- Carries and turns one cleaning pad of a window robot, at 17 rpm. Two per robot, 100,000 a year.
- Datum: the shaft's lower end, which sits on the floor of the pad wheel's socket.
- Pad wheel: a plastic hub, its socket 7.1 mm deep. An M3 x 8 screw comes from below through 2.4 mm of washer and floor. The wheel must come off for service.
- Lower bush: bore 8 mm, from 8.8 to 16.8 mm.
- Plastic output gear: its hub sits from 18.1 to 22.6 mm, with a bore of 10.92 mm. It is never taken off.
- Upper bush: bore 6 mm, from 23.1 to 29.1 mm.
- Torque: 1.5 N m in work, 2.44 N m at the motor's limit.
- The lower end stands in spray and dirty water.

Dirty water reaches the lower end, so the shaft is stainless steel; grade 303 turns freely from bar. It is 28.6 mm long, and every diameter steps down from one collar of 13 mm, so two chuckings finish the turning.

The journals are 7.96 and 5.96 mm, which leaves 0.04 mm in the bushes. Between them an 11 mm seat is knurled, and the gear is pressed on it against the collar. The collar also keeps the shaft from dropping through the lower bush.

Two milled flats, 6 mm apart and 7.5 mm long, drive the wheel, so the M3 screw only holds it on. The weakest section is there, round the threaded hole. Taken as a 6 mm round with a 3 mm hole, which is less than the real section, it sees 61 MPa in torsion at 2.44 N m. The thread is 8 mm deep, and the screw uses 5.6.

CAD program (OpenSCAD, mm):

```openscad
// Output shaft. Its lower end, the brief's datum, is at z = 8.2; the knurl of the gear's seat is rolled on the lathe, and drawn plain.

$fn = 96;
eps = 0.01;

LOWER_BUSH = [8, 12, 8, 16];
UPPER_BUSH = [6, 10, 6, 14];
SHAFT_FOOT = 8.2;
SHAFT_AF = 6;
FLATS_TOP = 15.7;
COLLAR_Z = 25.3;
COLLAR_D = 13;
SEAT_Z = 26.3;
SEAT_D = 11;
SEAT_TOP = 30.8;
SHAFT_TOP = 36.8;
SHAFT_PLAY = 0.04;
SHAFT_PROFILE = [
    [LOWER_BUSH[0] - SHAFT_PLAY - 1, SHAFT_FOOT],
    [LOWER_BUSH[0] - SHAFT_PLAY, SHAFT_FOOT + 0.5],
    [LOWER_BUSH[0] - SHAFT_PLAY, COLLAR_Z],
    [COLLAR_D, COLLAR_Z],
    [COLLAR_D, SEAT_Z],
    [SEAT_D, SEAT_Z],
    [SEAT_D, SEAT_TOP - 0.4],
    [SEAT_D - 0.8, SEAT_TOP],
    [UPPER_BUSH[0] - SHAFT_PLAY, SEAT_TOP],
    [UPPER_BUSH[0] - SHAFT_PLAY, SHAFT_TOP - 0.5],
    [UPPER_BUSH[0] - SHAFT_PLAY - 1, SHAFT_TOP]
];  // diameter, z
SHAFT_THREAD = 8;  // M3, depths
SHAFT_DRILL = 11;

module shaft() {
    difference() {
        rotate_extrude()
            polygon(concat(
                [[0, SHAFT_FOOT]],
                [for (p = SHAFT_PROFILE) [p[0] / 2, p[1]]],
                [[0, SHAFT_TOP]]
            ));

        // flats that drive the wheel
        for (s = [-1, 1])
            translate([0, s * (SHAFT_AF / 2 + 2), FLATS_TOP - 6])
                cube([12, 4, 12], center = true);

        translate([0, 0, SHAFT_FOOT - eps]) {
            cylinder(r = 1.5, h = SHAFT_THREAD + eps);
            cylinder(r = 1.25, h = SHAFT_DRILL + eps);
        }
    }
}

shaft();
```
